A slide switch hangs under the deck of a battery toy. We need the piece that holds it up and hides its soldered pins.

Take the underside of the switch's mounting plate as zero, and measure downward. The plate is 5.5 × 19.4 mm. The body below it is 5.5 × 10.6 and 4.6 deep, and three pins 3 mm apart in a row along the body's length go on to 8.1. Two leads, 1.2 mm thick, leave the middle pin and the right-hand end pin toward the front.

Two round pegs of the deck, 1.9 mm in diameter and 15 mm apart, pass through the plate and stand 3.5 mm below it. The plate lies in a recess 8.7 × 20.4 mm, whose rim is 1.2 mm below zero.

A thumb may press down on the knob with 10 N. Children fit the piece by hand, without tools. Indoor use; yearly need 100,000.

The knob is pushed from above, so this piece must carry the switch as well as hide it. It is a small ABS box, moulded open at the top, whose rim bears on the switch's plate.

Inside it is 5.9 × 11.0 mm, 0.2 clear of the body all round. It is 11.9 mm deep, which leaves 3.8 below the pins for the leads to bend. With 1.1 mm walls the box is 8.1 mm wide and enters the recess with 0.3 a side.

Two ears, 3.5 mm deep, take the deck's pegs. Each hole has three ribs that crush on the peg over the last stretch. I estimate about 28 N to press each one home, so the pair holds well against a 10 N thumb. This is to be tested.

A notch in the front wall, open at the rim and 9.7 mm deep, lets the cover slide up past leads that are already soldered.

CAD program (build123d, mm):

```python
"""Switch cover. Open at z = 0, where it bears on the switch's plate; +x is the front and -y the right."""

import math
from build123d import *

DRAFT = 1
FINE_DRAFT = 0.6  # on the box, inside and out, and in the pegs' holes
PLAY = 0.2  # round the switch's body
CRUSH, CRUSH_RIB_D = 0.2, 0.7  # a pressed peg is this much larger than the circle of the ribs in its hole
CRUSH_RIBS, THUMB_RIBS = 4, 3  # in fits that the factory presses, and in those that the builder presses
RIB_LAND, RIB_RAMP = 1.5, 0.6  # each mm of land on a peg asks about 19 N of the thumb
RELIEF = 0.45
LEAD_IN = 0.3
LAND = 2.9  # the length of a bore that has no draft
LEAD_D = 1.2
SWITCH_L = 10.6
SWITCH_W = 5.5
SWITCH_H = 5
SWITCH_PITCH = 15
PIN_PITCH = 3
PIN_L = 3.5
COVER_H, COVER_WALL = 13, 1.1
SWITCH_PEG_D, COVER_EAR_H = 1.9, 3.5


def slope(height, degrees=DRAFT):
    return height * math.tan(math.radians(degrees))


def bore(d, mouth, floor, land=LAND):
    """The room of a round hole: a lead-in, then draft if it is deep, and a straight land at the floor."""
    way, drafted = math.copysign(1, floor - mouth), abs(floor - mouth) - LEAD_IN - land
    wide = d / 2 + slope(max(drafted, 0), FINE_DRAFT)
    step = [(d / 2, floor - way * land)] if drafted > 0.01 else []
    with BuildPart() as part:
        with BuildSketch(Plane.XZ):
            with BuildLine():
                Polyline((0, mouth), (wide + LEAD_IN, mouth), (wide, mouth + way * LEAD_IN), *step, (d / 2, floor), (0, floor), close=True)
            make_face()
        revolve(axis=Axis.Z)
    return part.part


def crush_ribs(d, count=CRUSH_RIBS):
    return PolarLocations((d - CRUSH + CRUSH_RIB_D) / 2, count, start_angle=90)


def ribbed_bore(d, mouth, floor, land=RIB_LAND):
    """The room for a pressed peg of d. Ribs guide it from the mouth and are crushed on a land at the floor, so that a thumb presses it home."""
    way, r = math.copysign(1, floor - mouth), CRUSH_RIB_D / 2
    knee, ramp, top = floor - way * land, floor - way * (land + RIB_RAMP), mouth + way * 1.5 * LEAD_IN
    with BuildPart() as rib:
        with BuildSketch(Plane.XZ):
            with BuildLine():
                Polyline((0, floor), (r, floor), (r, knee), (r - CRUSH / 2, ramp), (r - CRUSH / 2 - slope(abs(top - ramp), FINE_DRAFT), top), (0, top), close=True)
            make_face()
        revolve(axis=Axis.Z)
    with BuildPart() as part:
        add(bore(d + RELIEF, mouth, floor, land / 2))
        with crush_ribs(d, THUMB_RIBS):
            add(rib.part, mode=Mode.SUBTRACT)
    return part.part


def cover_notch():  # for the two leads
    depth = SWITCH_H + PIN_L + LEAD_D
    with BuildPart() as notch:
        with BuildSketch(Plane.YZ):
            Polygon((-PIN_PITCH - 1.2, 0), (-PIN_PITCH - 0.9, -depth), (0.9, -depth), (1.2, 0), align=None)
        extrude(amount=SWITCH_W)
    return notch.part


room = (SWITCH_W + 2 * PLAY, SWITCH_L + 2 * PLAY)
ears = [(0, -SWITCH_PITCH / 2), (0, SWITCH_PITCH / 2)]
with BuildPart() as cover:
    with BuildSketch():
        RectangleRounded(room[0] + 2 * COVER_WALL, room[1] + 2 * COVER_WALL, 1.2)
    extrude(amount=-COVER_H, taper=FINE_DRAFT)
    fillet(cover.edges().group_by(Axis.Z)[0], 0.8)
    with BuildSketch():
        SlotCenterToCenter(SWITCH_PITCH, SWITCH_PEG_D + RELIEF + 2 * COVER_WALL, rotation=90)
    extrude(amount=-COVER_EAR_H, taper=DRAFT)
    with BuildSketch():
        RectangleRounded(*room, 0.3)
    extrude(amount=COVER_WALL - COVER_H, taper=FINE_DRAFT, mode=Mode.SUBTRACT)
    with Locations(*ears):
        add(ribbed_bore(SWITCH_PEG_D, 0, -COVER_EAR_H), mode=Mode.SUBTRACT)
    add(cover_notch(), mode=Mode.SUBTRACT)

result = cover.part
```
